This part carries a robot's drive wheel and takes its torque from a reducer. Distances run inward from the face on which the wheel's web seats. The web has a 30 mm centre bore and four M6 screws on a 48 mm circle. Two 6005 bearings, 25 mm bore and 12 mm wide, lie at 17 to 29 and 38 to 50 mm, and a seal with a 30 mm lip at 9 to 16 mm. The reducer's 14 mm shaft comes in from the far side as far as 24 mm, with a 5 mm key from 27 to 47 mm; its housing ends at 54 mm. The wheel bears 700 N at worst, 12 mm inward of the face, and up to 420 N sideways at 75 mm radius. Torque peaks at 30 N m, at up to 200 rpm, indoors but near the floor's dust. Yearly need: 500.

Bearings, seal and reducer must share one axis, so I turn bearing seat, seal track and reducer bore in one set-up, from C45. The keyway is broached.

A 60 × 8 mm flange takes the wheel, with four M6 threads right through it and a 3 mm spigot that centres the web. Behind it the 30 mm seal track ends in a shoulder against the outer bearing. A circlip groove at the inner end holds the other one, so the bearings keep the shaft in place and the reducer's shaft carries torque only.

The reducer bore is 14 mm for 31 mm. From there to the wheel it opens to 20 mm, where a cap can keep dust out. The weakest section is under the outer bearing, 25 mm outside and 20 mm inside. It sees about 17 MPa of shear at 30 N m. Bending of at most 700 × 11 + 420 × 75 = 39 N m adds 43 MPa, low for C45.

CAD program (FreeCAD, mm):

```python
"""Wheel shaft. z = 0 is its inner end and z runs out to the wheel, whose web seats at z = 53. Names in _AT are distances from the robot's middle plane."""

import math
import FreeCAD as App
import Part
from FreeCAD import Vector

TRACK = 470
WHEEL_W = 40
WHEEL_WEB = 8
WHEEL_PCD = 48
WHEEL_AT = (TRACK - WHEEL_W) / 2
WHEEL_BEARINGS_AT, SEAL = (197, 218), (30, 47, 7)
WHEEL_SHAFT_AT = 194
WHEEL_FLANGE_D = 60
WHEEL_FLANGE_T = 8
KEYED_L = 31
CAP_D = 20
WEB_AT = WHEEL_AT + WHEEL_W - WHEEL_WEB
REDUCER_SHAFT = 14
SPIGOT = 3
BEARINGS = {6001: (12, 28, 8, 17.1), 3204: (20, 47, 20.6, 29), 6005: (25, 47, 12, 32)}  # bore, outside, width, inner ring
KEYS = {2: (8, 1.2, 1), 3: (10, 1.8, 1.4), 5: (20, 3, 2.3)}  # DIN 6885 by width: length, depth in the shaft and in the hub
CIRCLIPS = {20: (19, 2.6, 4), 25: (23.9, 3, 4.4)}  # DIN 471: groove, width, lug
CIRCLIP_SLOT = 1.3
TIGHT, SLIP = 0.01, 0.03  # bearing seats on shafts are k5; pilots have this play


def circle_of(pcd, count=4, start=45):
    return [(pcd / 2 * math.cos(a), pcd / 2 * math.sin(a)) for a in (math.radians(start + 360 * k / count) for k in range(count))]


def holes(z, spots, d, depth):
    """Round holes that go down from the face at z."""
    return [Part.makeCylinder(d / 2, depth, Vector(x, y, z - depth)) for x, y in spots]


def hub_keyway(z, length, bore, width):
    return Part.makeBox(width, bore / 2 + KEYS[width][2], length, Vector(-width / 2, 0, z))


def circlip_groove(z, shaft):
    """A DIN 471 groove under the face z, against which the ring lies."""
    base = Vector(0, 0, z - CIRCLIP_SLOT)
    return Part.makeCylinder(shaft, CIRCLIP_SLOT, base).cut(Part.makeCylinder(CIRCLIPS[shaft][0] / 2, CIRCLIP_SLOT, base))


def half_section(corners, edge=0.5):
    """The section of a round piece, from corners (diameter, z) taken counterclockwise, with a lead-in on every outer corner."""
    corners = [Vector(d / 2, 0, z) for d, z in corners]
    points = []
    for i, p in enumerate(corners):
        back = corners[i - 1] - p
        ahead = corners[(i + 1) % len(corners)] - p
        if ahead.x * back.z - ahead.z * back.x > 0:
            points += [p + back.normalize() * edge, p + ahead.normalize() * edge]
        else:
            points.append(p)
    return Part.Face(Part.makePolygon(points + [points[0]]))


def make_wheel_shaft():
    bore, _, width, _ = BEARINGS[6005]
    shoulder, web = WHEEL_BEARINGS_AT[1] + width - WHEEL_SHAFT_AT, WEB_AT - WHEEL_SHAFT_AT
    section = half_section([
        (REDUCER_SHAFT, 0),
        (bore + TIGHT, 0),
        (bore + TIGHT, shoulder),
        (SEAL[0], shoulder),
        (SEAL[0], web - WHEEL_FLANGE_T),
        (WHEEL_FLANGE_D, web - WHEEL_FLANGE_T),
        (WHEEL_FLANGE_D, web),
        (SEAL[0] - SLIP, web),
        (SEAL[0] - SLIP, web + SPIGOT),
        (CAP_D, web + SPIGOT),
        (CAP_D, KEYED_L),
        (REDUCER_SHAFT, KEYED_L),
    ])
    shaft = section.revolve(Vector(0, 0, 0), Vector(0, 0, 1), 360)
    shaft = shaft.cut(circlip_groove(WHEEL_BEARINGS_AT[0] - WHEEL_SHAFT_AT, bore))
    shaft = shaft.cut(hub_keyway(0, KEYED_L + 1, REDUCER_SHAFT, 5))
    for hole in holes(web, circle_of(WHEEL_PCD), 6, WHEEL_FLANGE_T):
        shaft = shaft.cut(hole)
    return shaft.removeSplitter()


result = make_wheel_shaft()
Part.show(result)
```
